A servo motor's stator has twelve separate teeth, each wound with 50 turns of 0.7 mm wire. This piece keeps the coil off the end face of the tooth's steel stack. Measure x outward from the motor's axis along the tooth, and z from the stack's end face.

- Tooth: 6.5 wide from x 25.5 to 33, with a wider shoe inside and the yoke outside.
- Locating hole in the stack: 1.6 across at x 34.1.
- The next tooth's space begins 15° to either side. The rotor needs everything inside x 24.5.
- Round the coil's ends, the motor's housing narrows to a radius of 35.7 from the axis.
- The coil rises to z 5.7 and must not slide off at either end.
- At one end of the stack a circuit board rests at z 6, over x 34.1.
- Coil heat should also reach the tooth's end; heat-conducting resin can be poured.
- 200 V class, about 125 °C.
- 300,000 a year.

300,000 a year and walls near 1 mm mean injection moulding. PBT-GF30 V0 insulates, resists flame and stays stiff under the wire.

A saddle 1.4 mm thick covers the tooth, and its upper edges are rounded 0.5 mm so that the first turns don't bend over a sharp corner. A 4.2 mm square window goes through it. Filled with resin, it gives the coil a better path to the steel over about a third of the saddle.

The inner support is 12.4 mm wide and starts at x 24.6, just outside the rotor's space. The outer support is two walls of 1.2 mm with a 5 mm gap between them. Both are 6 mm high, 0.3 mm more than the coil. A 2.2 mm post under the board stands over a 1.5 mm peg that enters the stack. The foot is 16.4 mm wide and stays about 0.6 mm short of the next tooth's space. Its outer corners are cut, so that it reaches a radius of only 35.3 and clears the housing; square ones would reach 36.1. The supports taper by 0.6° to leave the mould.

The model, in FreeCAD:

```python
"""Insulator."""

import math

import FreeCAD as App
import Part
from FreeCAD import Vector

YOKE_X, TOOTH_W, NECK_X = 33, 6.5, 25.5
PEG_X = 34.1
PEG_D = 1.5
PEG_L = 2
SADDLE_H, SADDLE_R = 1.4, 0.5
INSULATOR_H, INSULATOR_FOOT, INSULATOR_W, INSULATOR_WALL = 6, 1, 16.4, 1.2
INSULATOR_IN_X, INSULATOR_IN_W, INSULATOR_OUT_X, INSULATOR_GAP = 24.6, 12.4, 35.2, 5
RESIN_WINDOW = 4.2
PIN_BOSS_D = 2.2

middle, half = (NECK_X + YOKE_X) / 2, INSULATOR_W / 2
slope = math.tan(math.radians(0.6))


def support(x, y, length, width):
    """A post on z = 0, centred on x and y, that tapers upwards."""
    a, b, inset = length / 2, width / 2, INSULATOR_H * slope
    post = Part.makeWedge(-a, 0, -b, -b + inset, -a + inset,
                          a, INSULATOR_H, b, b - inset, a - inset)
    post.Placement = App.Placement(Vector(x, y, 0), App.Rotation(Vector(1, 0, 0), 90))
    return post


saddle_l = YOKE_X - NECK_X + 1
saddle = Part.makeBox(saddle_l, TOOTH_W, SADDLE_H, Vector(middle - saddle_l / 2, -TOOTH_W / 2, 0))
saddle = saddle.makeFillet(SADDLE_R, [e for e in saddle.Edges
                                      if e.CenterOfMass.z > SADDLE_H - 0.001 and e.BoundBox.XLength > 1])

points = [(YOKE_X, -half), (INSULATOR_OUT_X - 1, -half), (INSULATOR_OUT_X, -3),
          (INSULATOR_OUT_X, 3), (INSULATOR_OUT_X - 1, half), (YOKE_X, half)]
outline = Part.makePolygon([Vector(x, y, 0) for x, y in points + points[:1]])
foot = Part.Face(outline).extrude(Vector(0, 0, INSULATOR_FOOT))

# the coil's inner support, its two outer ones, and the post under the board
supports = [support((INSULATOR_IN_X + NECK_X) / 2, 0, NECK_X - INSULATOR_IN_X, INSULATOR_IN_W)]
for side in (-1, 1):
    supports.append(support(YOKE_X + INSULATOR_WALL / 2, side * (half + INSULATOR_GAP / 2) / 2,
                            INSULATOR_WALL, half - INSULATOR_GAP / 2))
# the post stands on the foot
boss = Part.makeCone(PIN_BOSS_D / 2 - INSULATOR_FOOT * slope, PIN_BOSS_D / 2 - INSULATOR_H * slope,
                     INSULATOR_H - INSULATOR_FOOT, Vector(PEG_X, 0, INSULATOR_FOOT))

window = Part.makeBox(RESIN_WINDOW, RESIN_WINDOW, SADDLE_H,
                      Vector(middle - RESIN_WINDOW / 2, -RESIN_WINDOW / 2, 0))
peg = Part.makeCylinder(PEG_D / 2, PEG_L, Vector(PEG_X, 0, -PEG_L))

insulator = saddle.cut(window).fuse(foot).removeSplitter()
insulator = insulator.multiFuse(supports + [boss, peg]).removeSplitter()

result = insulator
Part.show(result)
```
